The drives on top of a welding robot sit under a sheet cover that lifts straight up. Its nose and two sides are one U-shaped sheet; you design the piece that closes top and rear. Datum: the cover's bottom edge, z = 0, and the torch axis, x = 0, nose toward +x.

- U-shaped sheet: 1.5 mm thick, 140 wide outside, from x = -44 to 158, outer nose corners 30 in radius, 226 high. Its rear top corners are cut off at 45°, 28 mm each way. Your piece is permanently joined inside it, flush.
- Cable entry at the rear: a fixed plate from y = 24 to 68, 75 high. It stays behind with its cables when the cover is lifted.
- Motors inside reach z = 205.

It carries no load, but keeps out spatter and dust. 200 a year.

Top, slope and rear wall follow one another, so one strip of sheet covers all three with two 45° bends and no seam across the back. It is laser-cut from 1.5 mm DC01, as thick as the sheet that it is welded to, so both edges melt alike.

The strip is 136.65 mm wide. Between the side walls, 137 mm apart, that leaves 0.35 mm in all: it drops in, and the gap is still narrow enough to weld. The front end is cut to the nose's inside curve with the same gap. The inside of the top lies at 224.5 mm, almost 20 mm over the motors.

A notch in the rear wall's lower edge runs from y = 23 mm to the side and is 76 mm high. It is open at the bottom, so the cover rises past the entry plate without unplugging a cable, and leaves a 1 mm gap beside and above it. Left open, that gap would be a slot about 120 mm long in all, and let in dust and fine spatter. So a sponge rubber strip 10 mm wide and 3 mm thick runs along both edges of the notch, reaches 5 mm into it and laps the inside of the entry plate by 4 mm. It is glued only to the inside of the rear wall, after welding and painting, and so lifts off with the cover. Beside the plate it starts 12 mm up, clear of the deck that the cover stands on.

The model, in CadQuery:

```python
"""Head roof."""

import math

import cadquery as cq

WELD_GAP = 0.35  # in all, across a laser-cut strip that is welded in between two walls
HEAD_H = 226
HEAD_REAR = -44
HEAD_NOSE = 158
HEAD_W = 140
HEAD_CORNER = 30
HEAD_CHAMFER = 28
SHEET = 1.5
ROOF_INSET = SHEET + WELD_GAP / 2
NOTCH_Y = 23
NOTCH_H = 76

ROOF_NOSE = HEAD_NOSE - ROOF_INSET  # its nose lies inside the U-shaped sheet
MITRE = SHEET * math.tan(math.radians(45 / 2))

ROOF_PATH = [(ROOF_NOSE, HEAD_H), (HEAD_REAR + HEAD_CHAMFER, HEAD_H), (HEAD_REAR, HEAD_H - HEAD_CHAMFER), (HEAD_REAR, 0)]
INNER_PATH = [
    (ROOF_NOSE, HEAD_H - SHEET),
    (HEAD_REAR + HEAD_CHAMFER + MITRE, HEAD_H - SHEET),
    (HEAD_REAR + SHEET, HEAD_H - HEAD_CHAMFER - MITRE),
    (HEAD_REAR + SHEET, 0),
]


def bends(path):
    """Selects the edges across the sheet at the two bends of a path."""
    first, second = (cq.selectors.NearestToPointSelector((x, 0, z)) for x, z in path[1:-1])
    return first + second


result = (
    cq.Workplane("XZ")
    .polyline(ROOF_PATH + INNER_PATH[::-1])
    .close()
    .extrude(HEAD_W / 2 - ROOF_INSET, both=True)
    .edges(bends(ROOF_PATH))
    .fillet(2 * SHEET)
    .edges(bends(INNER_PATH))
    .fillet(SHEET)
    .edges("|Z and >X")
    .fillet(HEAD_CORNER - ROOF_INSET)
)

# the rubber strip that closes the gap round the entry plate is glued on later, and isn't drawn
notch = cq.Workplane("XY", origin=(HEAD_REAR, NOTCH_Y, 0)).box(SHEET, HEAD_W / 2 - NOTCH_Y, NOTCH_H, centered=False)
result = result.cut(notch)
```
